- Rounded front corner of a nursery chest, at the height of a toddler's head: outer radius at least 40.
- Datum: outer face of the left side board, its front edge, underside of the body.
- The side board is 18 thick. Its connector bolts (thread 5 x 11) come forward 9 in from the datum, at heights 52, 308 and 674; dowels of 8, 10 deep, at 84 and 725.
- Drawer fronts start 69 in; their outer faces lie 66 ahead of the datum. They run from height 0 to 750.
- Drawer slides move past from 68 in.
- The top board's end is 18 in and its front edge 47 ahead, with its corner rounded to 32.
- Carries only itself and knocks. Wiped with a damp cloth.
- 1,500 a year.

A radius of 40 mm or more cannot be cut on an 18 mm board, so the corner is a piece of its own. A solid one would need several glued layers and would fill the space where the top board's corner sits.

I make it a hollow quarter, 66 x 66 mm and 750 long, with an 18 mm wall. The outside radius is 50 and the inside 32. The top's rounded corner nests in it with 1 mm to spare in front.

Material is MDF, glued up from sheet, ripped to a bevelled strip and profiled by router. One constant section keeps that simple.

Behind the curve 16 mm of straight wall remains, enough for bolt pilots 12 mm deep and dowel holes 11 deep. The free edge ends 66 mm in, which leaves a 3 mm gap to the drawer fronts. Its long edges and the upper end are eased to 1 mm.

The part in CadQuery (millimetres):

```python
"""Left post.

The origin lies 66 in from the outer face of the side board, at the board's front edge and the underside of the body.
x runs inward, y back and z up.
"""

import cadquery as cq

HEIGHT = 870
BOARD = 18  # MDF of the body
EASE = 1  # radius on the edges of lacquered boards
POST, POST_R = 66, 50
LEG_H = 120
BODY_H = HEIGHT - LEG_H
PACKING = POST - BOARD
POST_CAM_Z = (172, 428, 794)
BOLT_PILOT = 3.5
BOLT_L = 11
DOWEL_D = 8
DOWEL_IN = 10
POST_DOWEL_Z = (204, 845)
TIP_ROOM = 1  # under screws, bolts, dowels and pins
ARC_START = POST_R - POST  # where the straight arms meet the rounded corner
SEAM_X = BOARD / 2 - POST  # middle of the edge that meets the side


def seam_holes(body, heights, d, depth):
    """Holes in the post's rear edge, at heights above the ground."""
    seam = body.copyWorkplane(cq.Workplane("ZX"))
    return seam.pushPoints([(z - LEG_H, SEAM_X) for z in heights]).hole(d, depth)


post = (
    cq.Workplane("XY")
    .moveTo(0, -POST)
    .lineTo(ARC_START, -POST)
    .tangentArcPoint((-POST, ARC_START), relative=False)
    .lineTo(-POST, 0)
    .lineTo(-PACKING, 0)
    .lineTo(-PACKING, ARC_START)
    .tangentArcPoint((ARC_START, -PACKING), relative=False)
    .lineTo(0, -PACKING)
    .close()
    .extrude(BODY_H)
)
# the top's outline and the two upright edges of the free end
post = post.edges(">Z or (|Z and >X)").fillet(EASE)
post = seam_holes(post, POST_CAM_Z, BOLT_PILOT, BOLT_L + TIP_ROOM)
post = seam_holes(post, POST_DOWEL_Z, DOWEL_D, DOWEL_IN + TIP_ROOM)

result = post
```
